Seven of these blades stand between the shroud and the disc of a 310 mm centrifugal fan wheel, which moves 2300 m³/h at 2600 rpm in a gas area, so a blade must neither come loose nor strike sparks. The shroud is 1.5 mm aluminium and flat from a radius of 117 mm outward, the disc is 2 mm aluminium, their facing surfaces are 80 mm apart, and both can be slotted to suit the blade and welded to it. The product uses one wheel, which makes 2800 blades a year.

At the inner edge air flows outward at 0.64 / (2π × 0.117 × 0.08) = 11 m/s, while the blade moves at 32 m/s. The air therefore meets it at about 19° to the tangent, and I set the blade at 20° there. It leaves at 24°, 1 mm inside the rim. One arc of 163 mm radius joins both angles, so the blade is simply rolled.

It is 2 mm aluminium 5052, like its neighbours, so that it welds to them and strikes no spark. The blade weighs about 42 g and pulls outward with some 420 N, of which about 390 N act square to its face. As a flat strip held at both welded edges it sees 390 × 80 / 12 / 63 mm³ = 41 MPa; its curve helps further.

A tab on each edge, over two thirds of the length, fills the thickness of shroud and disc. The tabs locate the blade without a jig. Both edges are then welded from end to end, tabs included, for the 41 MPa counts on that. Welds beside the tabs alone would hold a third of the length and see 3 × 41 = 123 MPa, while 5052 softened by welding yields at about 90 MPa.

CAD program (CadQuery, mm):

```python
"""Blade of the fan wheel.

The z axis runs through the centre of the blade's arc, 66.5 mm from the wheel's axis and parallel to it.
z = 0 is the shroud's face toward the disc, and the disc lies toward +z.
"""

import cadquery as cq
from math import acos, cos, degrees, hypot, radians, sin

AMBIENT = dict(d=310, eye=215, width=80)
SHROUD_T = 1.5
SHROUD_BEND = 8
BLADE_T = 2
BLADE_IN = 20
BLADE_OUT = 24
TAB_SHARE = 2 / 3
DISC_T = 2


def blade_arc(fan):
    """Radius and sweep of a backward-curved blade."""
    r1, r2 = fan["eye"] / 2 + SHROUD_T + SHROUD_BEND, fan["d"] / 2 - 1
    b1, b2 = radians(BLADE_IN), radians(BLADE_OUT)
    radius = round((r2 ** 2 - r1 ** 2) / (2 * (r2 * cos(b2) - r1 * cos(b1))))
    centre = (r1 - radius * cos(b1), -radius * sin(b1))
    off = hypot(*centre)
    inner, outer = (degrees(acos((radius ** 2 + off ** 2 - r ** 2) / (2 * radius * off))) for r in (r1, r2))
    return radius, outer - inner


def curved_strip(radius, t, span, z0, z1):
    return (
        cq.Workplane("XZ")
        .moveTo(radius, (z0 + z1) / 2)
        .rect(t, z1 - z0)
        .revolve(span, (0, 0, 0), (0, 1, 0))
        .rotate((0, 0, 0), (0, 0, 1), -span / 2)
    )


fan = AMBIENT

radius, span = blade_arc(fan)
result = curved_strip(radius, BLADE_T, span, 0, fan["width"]).union(
    curved_strip(radius, BLADE_T, TAB_SHARE * span, -SHROUD_T, fan["width"] + DISC_T)
)
```
